- Job: carry one charge of 1 to 200 µL on a hand pipette, visibly, then be thrown away. 100 million a year, at very low cost.
- Datum: the mouth plane, with depths measured towards the point.
- Pipette cone: its end, 4.75 mm across, sits 7 mm deep; it widens 0.07 mm per mm towards the mouth. Seat with 30 N or less, eject with 20 N or less.
- Steeper shafts, up to 5° a side, should also hold.
- Ejector: a flat-ended sleeve pushes on the mouth plane, between 6 and 8 mm across.
- Rack: a 5.8 mm hole; room 38 mm below the deck and 20 mm above; a 50 N push must do no lasting damage. Neighbours stand at a 9 mm pitch.
- Length 45 to 58 mm; at most 4 mm across at 20 mm from the point.
- Loose tips must not jam in each other.
- Steam at 121 °C; water, ethanol, bleach.

Seal and push pull against each other, so one low ring does the sealing. It stands 0.025 mm high, 6 mm deep, and presses 0.05 mm on the cone's diameter. With a 0.5 mm wall in clear medical polypropylene, that takes about 19 N to seat and 14 N to eject. The bore around it follows the cone without press; above it, a 4.5° entry is there for steeper shafts.

Six slim ribs end 16.6 mm deep and stand on the deck. Ends 6.5 mm across would stay on it even when the cone lies against the hole's side, but a 50 N push would dent them: they would bear on only about 1.0 mm² of deck, which makes 49 MPa on a plastic that yields near 30 MPa. So the ribs' ends are 7.2 mm across; that doubles the bearing area to about 2.1 mm² and brings the push down to 24 MPa. They also land on another tip's rim, whose recess is only 6.1 mm across, so loose tips don't jam.

Below the deck, the bore narrows without a ledge to a 0.4 mm orifice.

Injection moulding suits the volume. The outside narrows towards the point, so the cavity draws straight. The ribs narrow least, by 0.2° a side, so their slots in the cavity are polished along the draw.

The part in build123d (millimetres):

```python
"""Tip."""

from math import radians, tan
from build123d import *

LENGTH = 51.1
RIM_D, RIM_Z = 7.4, 1.2
DRAFT = 1  # degrees, on the rim and in its recess
RIM_FOOT_R = RIM_D / 2 - RIM_Z * tan(radians(DRAFT))
COLLAR_D = 6.1  # the wall between the ribs, under the rim
SHOULDER_D, SHOULDER_Z = 5.2, 16.6  # passes the 5.8 rack hole
BEVEL_D, BEVEL_Z, END_D = 1.5, LENGTH - 1.0, 0.9
RIBS = 6  # evenly spaced
RIB_TOP_D, RIB_END_D = 7.3, 7.2  # the ends take a 50 N push on the rack's deck without a dent
RIB_TOP_W, RIB_END_W, RIB_EDGE_R = 0.6, 0.5, 0.1  # slim fins, their ends as wide as the wall is thick
ROOT_R = 0.1  # where rim and ribs meet the collar's wall
RECESS_Z, FUNNEL_Z = 0.3, 0.8  # lead-in: a recess, then a funnel
RECESS_D = 6.1  # under the ribs' ends, so that a tip dropped into another lands on the rim and stays loose
ENTRY_ANGLE, ENTRY_Z = 4.5, 3  # degrees a side, depth: seats the steeper shafts of other makes
SEAT_D, SEAT_TAPER, SEAT_Z = 5.2, 0.07, 10  # the seat's bore if carried up to the mouth, before CONE_PRESS is added; narrowing a mm; depth
CONE_PRESS = 0.04
RING_Z, RING_W, RING_H = 6, 0.6, 0.025  # a ring seals and takes all the press; the seat only guides
GROOVE_Z, GROOVE_W = 8.1, 0.6  # keeps the moulding on the core pin
GROOVE_DEPTH = 0.05
THROAT_D = 4.2  # bore at the shoulder
BEVEL_BORE_D = 0.7  # bore where the bevel starts
ORIFICE_D, ORIFICE_Z = 0.4, LENGTH - 0.3  # ends in a parallel land
UPWARD = (Align.CENTER, Align.CENTER, Align.MIN)


def seat(z, out=0):
    """The point (radius, z) on the seat, which lies on the seated cone without press, or so far out from it."""
    return (SEAT_D + CONE_PRESS - SEAT_TAPER * z) / 2 + out, z


def make_bore():
    """The passage from mouth to orifice."""
    with BuildPart() as bore:
        with BuildSketch(Plane.XZ):
            with BuildLine():
                entry = (seat(ENTRY_Z)[0] + (ENTRY_Z - FUNNEL_Z) * tan(radians(ENTRY_ANGLE)), FUNNEL_Z)
                ring = ThreePointArc(seat(RING_Z - RING_W / 2), seat(RING_Z, -RING_H), seat(RING_Z + RING_W / 2))
                groove = ThreePointArc(seat(GROOVE_Z - GROOVE_W / 2), seat(GROOVE_Z, GROOVE_DEPTH),
                                       seat(GROOVE_Z + GROOVE_W / 2))
                Polyline((0, 0), (RECESS_D / 2, 0), (RECESS_D / 2 - RECESS_Z * tan(radians(DRAFT)), RECESS_Z),
                         entry, seat(ENTRY_Z), ring @ 0)
                Line(ring @ 1, groove @ 0)
                Polyline(groove @ 1, seat(SEAT_Z), (THROAT_D / 2, SHOULDER_Z), (BEVEL_BORE_D / 2, BEVEL_Z),
                         (ORIFICE_D / 2, ORIFICE_Z), (ORIFICE_D / 2, LENGTH), (0, LENGTH), (0, 0))
            make_face()
        revolve(axis=Axis.Z)
    return bore.part


def make_rib():
    """One rib, on +x, from the rim to the shoulder."""
    with BuildPart() as rib:
        for z, d, w in ((RIM_Z, RIB_TOP_D, RIB_TOP_W), (SHOULDER_Z, RIB_END_D, RIB_END_W)):
            with BuildSketch(Plane.XY.offset(z)) as section:
                Rectangle(d / 2, w, align=(Align.MIN, Align.CENTER))
                fillet(section.vertices().group_by(Axis.X)[-1], RIB_EDGE_R)
        loft(ruled=True)
    return rib.part


def make_blank():
    """The outside of the tip, without the bore."""
    rib = make_rib()
    with BuildPart() as blank:
        # collar and ribs
        with Locations((0, 0, RIM_Z)):
            Cone(COLLAR_D / 2, SHOULDER_D / 2, SHOULDER_Z - RIM_Z, align=UPWARD)
        with PolarLocations(0, RIBS):
            add(rib)
        fillet(blank.faces().filter_by(GeomType.CONE).edges().filter_by(lambda e: e.length > COLLAR_D), ROOT_R)
        # rim, blended into the collar
        with BuildSketch(Plane.XZ) as rim:
            root = (COLLAR_D / 2 - ROOT_R / 4, RIM_Z)
            Polygon((0, 0), (RIM_D / 2, 0), (RIM_FOOT_R, RIM_Z), root, (root[0], RIM_Z + 2 * ROOT_R),
                    (0, RIM_Z + 2 * ROOT_R), align=None)
            fillet(rim.vertices().sort_by_distance(root)[0], ROOT_R)
        revolve(axis=Axis.Z)
        # liquid cone and bevel
        with BuildSketch(Plane.XZ):
            Polygon((0, SHOULDER_Z), (SHOULDER_D / 2, SHOULDER_Z), (BEVEL_D / 2, BEVEL_Z), (END_D / 2, LENGTH),
                    (0, LENGTH), align=None)
        revolve(axis=Axis.Z)
    return blank.part


with BuildPart() as tip:
    add(make_blank())
    add(make_bore(), mode=Mode.SUBTRACT)

result = tip.part
```
